A sheet-metal pedestal hides the lifting column of a palletizing robot. Its front and two sides are one bent shell; this part closes the rear.

- Outside, the finished pedestal measures 350 mm across and 320 mm front to back.
- The shell is 1.9 mm steel sheet. Its sides will be cut to end wherever this part begins, and the joint is to be smooth outside.
- It stands on a deck, and a welded lid rests on it 493.1 mm higher.
- A cable bracket is welded inside the shell's front before the rear is closed.
- The pedestal carries none of the robot's weight.
- It is painted and seen from all sides. 300 a year.

Bent from a single sheet, a closed box would trap the press tool and make the cable bracket harder to reach with a welding torch. Closing the shell with a second piece solves both.

A flat panel would put the welds on the rear corners, where they show and are awkward to grind. This part is a shallow U instead, with a 350 mm back and sides that reach 40 mm forward. The corners are bends with a 3 mm inside radius, and the two welds lie on flat sides, where they can be dressed before painting.

The sheet is 1.9 mm DC01, the same thickness as the shell, so the edges butt flush inside and out. With no robot load to carry, nothing thicker is needed. The U is laser-cut to 493.1 mm high and bent twice. It has no holes.

The model, in CadQuery:

```python
"""Pedestal back."""

import cadquery as cq

DECK_Z = 185


class PEDESTAL:
    w = 350
    d = 320
    top = 680
    t = 1.9
    radius = 3
    back = 40


PEDESTAL_H = PEDESTAL.top - DECK_Z - PEDESTAL.t


def pedestal_block(inset=0):
    p = PEDESTAL
    return (
        cq.Workplane("XY")
        .rect(p.w - 2 * inset, p.d - 2 * inset)
        .extrude(PEDESTAL_H)
        .edges("|Z")
        .fillet(p.radius + p.t - inset)
    )


back = (
    cq.Workplane("XY", origin=(0, (PEDESTAL.d - PEDESTAL.back) / 2, 0))
    .rect(PEDESTAL.w + 20, PEDESTAL.back)
    .extrude(PEDESTAL_H)
)

wall = pedestal_block().cut(pedestal_block(PEDESTAL.t)).intersect(back)

result = wall
```
